- Holds one motor upright at an arm's end on a toy quadcopter. Datum: motor's axis, board's top face; +x outward.
- Motor: 6.0 x 15 mm can standing on the board, with a 2 mm end boss and a 0.8 mm shaft.
- Board: 0.8 mm thick, 10 mm disc, two 0.9 mm holes at radius 3.6, ±125° from +x.
- The shell above ends at x = -5.3. Its underside has a recess, 1.9 wide and 1.36 high, back to x = -9, that can press down.
- The shell below offers a spring loop outside: opening 2.8 wide, crossbar from z = 2.6 to 3.6, inner radius 5.2. Under the board it has a cup, 8.2 mm inside at z = -0.8 and 8.1 mm at z = -1.5, which the pod centres through the board's two holes.
- A snap-on guard has a collar gripping 7.37 mm from z = 10.8 to 13.7, open toward -x by 3.4 mm. Its tabs at ±y, 3° wedges about 2.9 wide, reach z = 5.2; inward barbs crest at radius 3.3, z = 6.1.
- The propeller's hub starts at z = 16.3.
- Loads: 0.11 N thrust, 1 mN·m stall torque, 1 m falls.
- 400,000 a year.

Thrust and torque are small: 1 mN·m across two pegs 5.9 mm apart is 0.17 N each. So press fits will do in flight, and snaps are needed only for knocks. PA6 suits both, and it is moulded.

Two 0.98 mm pegs press into the board's holes. A tongue 1.4 mm high reaches under the shell above, which presses it by 0.04 mm. On the outer side a barb, with its top sloping 15°, catches the spring loop with 0.2 mm to spare.

The can enters from below. Four crush ribs on a 5.8 mm circle grip it near the top, and a 0.7 mm strap, 0.2 mm above the can, traps it.

The neck is 7.45 mm across and has no draft where the collar grips. Two outside ribs end at z = 10.8 as the collar's stop, and notches take the tabs, whose barbs hook under a ledge. A web on the inner side fits the collar's gap and stops a guard that is put on backwards.

The model, in build123d:

```python
"""Motor pod. x = 0 is the motor's axis, but z = 0 lies 12.4 mm below the board's top face, which is DECK. ARM and the tongue's reach are measured from the drone's centre."""

from functools import cache
from math import radians, tan
from build123d import *

ARM = 36
BOARD_Z, BOARD_T = 11.6, 0.8
DECK = BOARD_Z + BOARD_T
DRAFT, SHUT = 1, 3  # degrees: on walls, and where steel shuts on steel
PLAY, MARGIN, TIGHT = 0.1, 0.2, 0.04  # a side: where a piece is located, where it must clear, and where it presses
MOTOR_D = 6
MOTOR_L = 15
MOTOR_TOP = DECK + MOTOR_L
POD_R, BELLY, SHOULDER = 5.1, (4.9, 16), (4.5, 19.5)
NECK_R, NECK_Z = 3.75, (20.3, 25.6)  # its top lies inside the guard's collar
MOUTH_W, MOUTH_Z = 4.2, 24.4  # the neck is lower between the collar's ends
KEY_W, KEY_R = 3.1, 4.3  # a web there, on which a guard that is turned round stops short
SEAT_D, LEDGE_Z = MOTOR_D + PLAY, 19.2
GRIP_D, GRIP_Z, GRIP_RIB, GRIPS = MOTOR_D - 0.2, 21.6, 0.6, 4  # crush ribs that hold the motor
STRAP_W, CAP_R, CAP_Z, CAP_T, CAP_HOLE = 2.6, 2.6, MOTOR_TOP + MARGIN, 0.7, 2.4
RIB_AT, RIB_D = (-4.2, 2.4), 1.6
NOTCH_Z = 17.4
TONGUE = (27.6, 1.6, 1.4)  # reach along the arm, width, height
POD_PEG_R, POD_PEG_ANGLES, POD_PEG_HOLE, POD_PEG_TIP = 3.6, (125, -125), 0.9, (0.6, 0.7)  # pressed into the board; their tips centre the cup
BARB_W, BARB_Z, BARB_R, BARB_SLOPE = 2.4, 14.8, 5.55, 15  # behind the latch, which snaps over its sloping top with MARGIN to spare
LATCH_Z = (11.0, 16.0)
COLLAR_Z = (23.2, 26.1)
TAB_W = 2.9
TAB_Z = 17.6
TAB_WEDGE = 0.02


def on_arm(angle, x=0, z=0):
    return Rot(0, 0, angle) * Pos(x, 0, z)


POD_PEGS = [on_arm(angle, POD_PEG_R) for angle in POD_PEG_ANGLES]


def slope(angle):
    return tan(radians(angle))


def side_prism(points, half_width):
    """An outline in x and z, as wide as given to both sides."""
    with BuildPart() as prism:
        with BuildSketch(Plane.XZ):
            Polygon(*points, align=None)
        extrude(amount=half_width, both=True)
    return prism.part


def tapered(x, y, length, width, z0, z1, angle):
    """A block that narrows from z0 toward z1."""
    with BuildPart() as block:
        with BuildSketch(Plane.XY.offset(z0)):
            with Locations((x, y)):
                Rectangle(length, width)
        extrude(amount=z1 - z0)
        draft(block.faces().filter_by(Plane.XY, reverse=True), Plane((0, 0, z0), z_dir=(0, 0, z1 - z0)), angle)
    return block.part


def turned(points):
    """An outline in radius and z, turned about z."""
    with BuildPart() as body:
        with BuildSketch(Plane.XZ):
            Polygon(*points, align=None)
        revolve(axis=Axis.Z)
    return body.part


def barb_top(x):
    return BARB_Z + (BARB_R - x) * slope(BARB_SLOPE)


def tab_half(z):
    """Half the width of the guard's tab, which narrows downward."""
    return TAB_W / 2 + (z - (COLLAR_Z[0] + TAB_Z) / 2) * slope(SHUT)


def neck_r(z):
    """The neck has no draft where the guard's collar grips it."""
    return NECK_R - (min(z, COLLAR_Z[0]) - NECK_Z[0]) * slope(DRAFT / 2)


def pod_openings():
    """What the pod leaves open: the motor's top beside the strap, the mouth, and a notch in which each of the guard's tabs wedges."""
    top, rim = CAP_Z + CAP_T + 1, NECK_Z[0] + 0.5
    with BuildPart() as notches:
        add(tapered(0, 0, 2 * (tab_half(rim) - TAB_WEDGE), 3 * POD_R, rim, NOTCH_Z, SHUT))
        add(turned([(0, NOTCH_Z), (NECK_R + 0.11, NOTCH_Z), (NECK_R + 0.02, LEDGE_Z), (NECK_R, NECK_Z[0]), (NECK_R + 0.1, top), (0, top)]), mode=Mode.SUBTRACT)
    with BuildPart() as mouth:
        add(turned([(SEAT_D / 2 - 0.05, MOUTH_Z), (POD_R, MOUTH_Z), (POD_R, top), (CAP_R + 0.1, top)]))
        add(tapered(-POD_R / 2 - 1, 0, POD_R, MOUTH_W + 0.5, top, MOUTH_Z, SHUT), mode=Mode.INTERSECT)
    with BuildPart() as openings:
        add(turned([(GRIP_D / 2 - 0.02, NECK_Z[1]), (POD_R, NECK_Z[1]), (POD_R, top), (CAP_R - 0.1, top)]))
        add(tapered(0, 0, STRAP_W + 0.2, 3 * POD_R, NECK_Z[1], top, 2.2), mode=Mode.SUBTRACT)
        add(mouth.part)
        add(notches.part)
    return openings.part


@cache
def pod_room():
    seat = SEAT_D / 2
    with BuildPart() as room:
        add(turned([(0, DECK - 1), (POD_R - 0.87, DECK - 1), (BELLY[0] - 0.85, BELLY[1]), (NECK_R + 0.04, LEDGE_Z), (seat + 0.2, LEDGE_Z), (seat + 0.05, LEDGE_Z + 0.4),
                    (seat - 0.01, NECK_Z[1]), (seat - 0.03, CAP_Z), (CAP_HOLE / 2, CAP_Z), (CAP_HOLE / 2, CAP_Z + CAP_T), (0, CAP_Z + CAP_T)]))
        # the crush ribs rise out of the bore on a long lead-in
        with PolarLocations((GRIP_D + GRIP_RIB) / 2, GRIPS, start_angle=45):
            add(turned([(0, LEDGE_Z + 0.5), (0.05, LEDGE_Z + 0.5), (GRIP_RIB / 2, GRIP_Z), (GRIP_RIB / 2, NECK_Z[1]), (0, NECK_Z[1])]), mode=Mode.SUBTRACT)
        # two ribs guide the motor and carry the pegs
        with BuildSketch(Plane.XY.offset(DECK - 1)):
            with Locations(*[peg * Pos(0.6, 0) for peg in POD_PEGS]):
                SlotCenterToCenter(1, POD_PEG_HOLE + 0.3)
        extrude(amount=LEDGE_Z - DECK + 1, taper=-0.6, mode=Mode.SUBTRACT)
    return room.part


@cache
def make_motor_pod():
    top, root = CAP_Z + CAP_T, POD_R - 0.5
    with BuildPart() as key:
        add(turned([(0, LEDGE_Z), (KEY_R + 0.1, LEDGE_Z), (KEY_R, MOUTH_Z), (0, MOUTH_Z)]))
        add(tapered(-POD_R / 2, 0, POD_R, KEY_W + 0.2, LEDGE_Z, MOUTH_Z, DRAFT), mode=Mode.INTERSECT)
    with BuildPart() as barb:
        add(turned([(root, DECK), (POD_R - 0.1, DECK), (BARB_R, BARB_Z - 0.4), (BARB_R, LATCH_Z[1]), (root, LATCH_Z[1])]))
        add(side_prism([(0, DECK), (2 * POD_R, DECK), (2 * POD_R, barb_top(2 * POD_R)), (0, barb_top(0))], BARB_W / 2), mode=Mode.INTERSECT)
    with BuildPart() as pod:
        with BuildSketch(Plane.XZ) as side:
            with BuildLine():
                Spline((POD_R, DECK), BELLY, SHOULDER)
                Polyline(SHOULDER, *((neck_r(z), z) for z in (NECK_Z[0], COLLAR_Z[0], NECK_Z[1])), (NECK_R - 0.12, top), (0, top), (0, DECK), (POD_R, DECK))
            make_face()
            fillet(side.vertices().group_by(Axis.Y)[-1].sort_by(Axis.X)[-1], 0.9)
        revolve(axis=Axis.Z)
        # ribs on both sides of the arm, on which the guard's collar ends
        with BuildSketch(Plane.XY.offset(DECK)):
            with Locations(*[Pos(RIB_AT[0], way * RIB_AT[1]) * Rot(0, 0, -way * 15) * Pos(0.8, 0) for way in (1, -1)]):
                SlotCenterToCenter(1.6, RIB_D + 0.2)
        extrude(amount=COLLAR_Z[0] - DECK, taper=0.7)
        add(key.part)
        # the tongue that the upper shell's arm holds down, and the barb for the latch
        reach = ARM - TONGUE[0]
        add(tapered(-reach / 2, 0, reach, TONGUE[1] + 0.1, DECK, DECK + TONGUE[2], SHUT))
        add(barb.part)
        add(pod_room(), mode=Mode.SUBTRACT)
        add(pod_openings(), mode=Mode.SUBTRACT)
        r, (tip, reach) = POD_PEG_HOLE / 2 + TIGHT, POD_PEG_TIP
        with Locations(*POD_PEGS):
            add(turned([(0, BOARD_Z - reach), (tip / 2, BOARD_Z - reach), (r, BOARD_Z + PLAY), (r, DECK), (0, DECK)]))
    return pod.part


result = make_motor_pod()
```
